Two power boards in a server, one on each side wall, carry 54 V and up to 110 A. Each needs a guard that keeps hands and loose cables off it. That makes 2,000 guards a year.

Sizes are from the board's centre and from the wall's outer face.

- Board: 190 mm along the air stream, 110 mm across, its top 10.4 mm from the wall's outer face. Parts and cable lugs need 25 mm above it.
- Cables up to 9 mm thick leave along the air stream, and the board has only that stream to cool it.
- Wall: 1.2 mm steel, which must stay flush outside because the rack is close.
- An air baffle crosses 114 mm ahead of the centre. Heat sinks begin 90 mm from the wall. The sled that carries them is lifted out past the guard, with its sides 42.5 mm from the wall's outer face.
- A hand may lean on the guard with 100 N.

A bridge over the board, open at both ends, lets air and cables run straight through. I punch it from 1.21 mm galvanised steel and bend it to a hat shape.

It is 210 mm long, 10 mm past the board at each end and 9 mm short of the baffle. Outside it is 135 mm wide and stands 41 mm from the wall's outer face. That leaves 29 mm above the board and 11 mm beside it. The sled passes with 1.5 mm to spare, so the guard can't be taller.

Two 13 mm feet lie on the wall, with four rivets countersunk from outside.

The top has 54 square holes of 12 mm at 20 mm pitch, for air. The 8 mm webs between them keep it stiff: 100 N spread along the middle bends the sheet at about 130 MPa.

The holes stop a hand, but not a fingertip, a cable's end or a dropped screw, and the tallest live parts may stand only 4 mm under them. So the top as drawn doesn't keep hands and loose cables off the board. It must change to 216 square holes of 6 mm at 10 mm pitch, which stop fingertips and the thick cables and leave as much open area and as much metal to carry the 100 N. Thin cables and small screws still pass. Fingers can also reach in at the open ends. The power must be off when anyone works above it. The baffle ahead holds back most of the air, so the board's temperature needs a test.

CAD program (FreeCAD, mm):

```python
"""Power cage. Over a power board, from the wall's outer face; open at both ends for air and cables."""

import FreeCAD as App
import Part
from FreeCAD import Vector

SIDES = (-1, 1)
T = 1.21
BEND = 2 * T
RIVET_HOLE = 3.4
POWER_CAGE = (210, 135, 41)


def corners(u, v):
    return [(a * u, b * v) for a in SIDES for b in SIDES]


CAGE_RIVETS = corners(85, POWER_CAGE[1] / 2 + 7)


def bend(body, places, r):
    """Rounds the lengthwise edges at the given (y, z) places."""
    edges = [
        min(body.Edges, key=lambda e: e.CenterOfMass.distanceToPoint(Vector(0, y, z)))
        for y, z in places
    ]
    return body.makeFillet(r, edges)


long, wide, deep = POWER_CAGE
half = wide / 2

# Sheet bent into a hat: the outer line, then back along the inner one
outer = [(half + 13, BEND), (half, BEND), (half, deep), (-half, deep), (-half, BEND), (-half - 13, BEND)]
inner = [
    (-half - 13, BEND - T),
    (-half + T, BEND - T),
    (-half + T, deep - T),
    (half - T, deep - T),
    (half - T, BEND - T),
    (half + 13, BEND - T),
]
profile = Part.makePolygon([Vector(-long / 2, y, z) for y, z in outer + inner + outer[:1]])
cage = Part.Face(profile).extrude(Vector(long, 0, 0))
cage = bend(cage, [(s * y, z) for s in SIDES for y, z in ((half, BEND), (half - T, deep - T))], T)
cage = bend(cage, [(s * y, z) for s in SIDES for y, z in ((half, deep), (half - T, BEND - T))], BEND)

# Air holes in the top
cage = cage.cut([
    Part.makeBox(12, 12, BEND, Vector(x - 6, y - 6, deep - BEND))
    for x in range(-80, 81, 20)
    for y in range(-50, 51, 20)
])

# Rivet holes in the flanges
cage = cage.cut([Part.makeCylinder(RIVET_HOLE / 2, 3, Vector(x, y, 0)) for x, y in CAGE_RIVETS])

result = cage
Part.show(result)
```
